Top of the torso: we need the plate that closes the frame and holds the drive that turns the head.

Work from the drive's upright axis and the plate's top face. The drive comes up from below. Its nose is 35.96 mm across and only 6 mm long; under that, the can is 55 mm across. Six M3 screws on a 44 mm circle go down into the gearbox, and two 3 mm dowels stand on the same circle, left and right. They reach 5 mm into the plate. The neck turns 1 mm above the top face.

Front and back walls are 92 mm apart inside. Each has two 4.5 mm holes, 40 mm left and right of the axis and 5 mm below the top face.

Peak torque is 15 N m, with a 3 kg head and helmet above. Fifty a year.

Two needs pull the thickness apart. The drive's nose suits 6 mm, but an M4 thread in a 6 mm edge would leave 1 mm above and below. I make the plate 10 mm thick, which gives 3 mm, and sink a 56 mm recess 4 mm into its underside. The can goes up into it, and its step bears on the 6 mm floor.

The rest follows in 7075 plate, milled in four set-ups: 94 x 92 mm, with a 36 mm bore for the nose. The M3 heads lie 3.3 mm deep, out of the neck's way.

The edge threads are 10 mm deep and end well clear of the recess.

At 15 N m the dowels would take 15 / 0.044 = 340 N each, or 23 MPa over 3 × 5 mm. Their holes are 3.03 mm, which leaves 0.03 mm of play; the nose has 0.04 mm in its bore. So the dowels, not the bore, do the last of the centring, and their holes must be reamed in the same set-up as the bore.

The model, in CadQuery:

```python
"""Neck plate, drawn upside down: its top face lies on z = 0, and z points down into it."""

import cadquery as cq

CLEAR = {2: 2.4, 2.5: 2.9, 3: 3.4, 4: 4.5, 5: 5.5, 6: 6.6, 8: 9}
SINK = {2: 4.4, 2.5: 5, 3: 6, 4: 7.5, 5: 9.5, 6: 11, 8: 14}
EDGE_DEEP = {4: 10, 5: 14, 6: 14}  # tapped holes in a plate's edge: the tap's lead runs on past the screw
DOWEL_PLAY = 0.03


class Frame:
    """One frame size."""

    def __init__(self, d, nose, plate, mount):
        self.d = d
        self.nose = nose  # pilot that holds the output bearing
        self.plate = plate  # thickness of the link round the nose
        self.mount = mount  # circle, thread and count of the housing's screws


F55 = Frame(55, nose=36, plate=6, mount=(44, 3, 6))
TORSO_Y = 46
NECK_LUGS = (-40, 40)


def ring_holes(body, f):
    """Bore, screw holes and dowel holes for an actuator's nose; the plane is the link's front, and points into it."""
    d, m, count = f.mount
    face = cq.Workplane("XY")
    # none of the screws lies on the x axis, where the dowels stand
    start = 180 / count
    return (
        body.copyWorkplane(face).circle(f.nose / 2).cutBlind(f.plate)
        .copyWorkplane(face).polarArray(d / 2, start, 360, count).circle(CLEAR[m] / 2).cutBlind(f.plate)
        .copyWorkplane(face).polarArray(d / 2, start, 360, count).circle(SINK[m] / 2).cutBlind(m + 0.3)
        .copyWorkplane(face).pushPoints([(d / 2, 0), (-d / 2, 0)]).circle((m + DOWEL_PLAY) / 2).cutBlind(f.plate)
    )


def edge_holes(body, lugs, half, z, m):
    """Tapped holes in a cross plate's front and rear edges."""
    for s in (-1, 1):
        body = (
            body.copyWorkplane(cq.Workplane("XZ", origin=(0, s * half, 0)))
            .pushPoints([(x, z) for x in lugs])
            .circle(m / 2)
            .cutBlind(s * EDGE_DEEP[m])
        )
    return body


part = (
    cq.Workplane("XY")
    .box(2 * 47, 2 * TORSO_Y, 10, centered=(True, True, False))
    .edges("|Z").fillet(3)
    .copyWorkplane(cq.Workplane("XY", origin=(0, 0, F55.plate)))
    .circle((F55.d + 1) / 2).cutBlind(4)
)
part = ring_holes(part, F55)
part = edge_holes(part, NECK_LUGS, TORSO_Y, 5, 4)

result = part
```
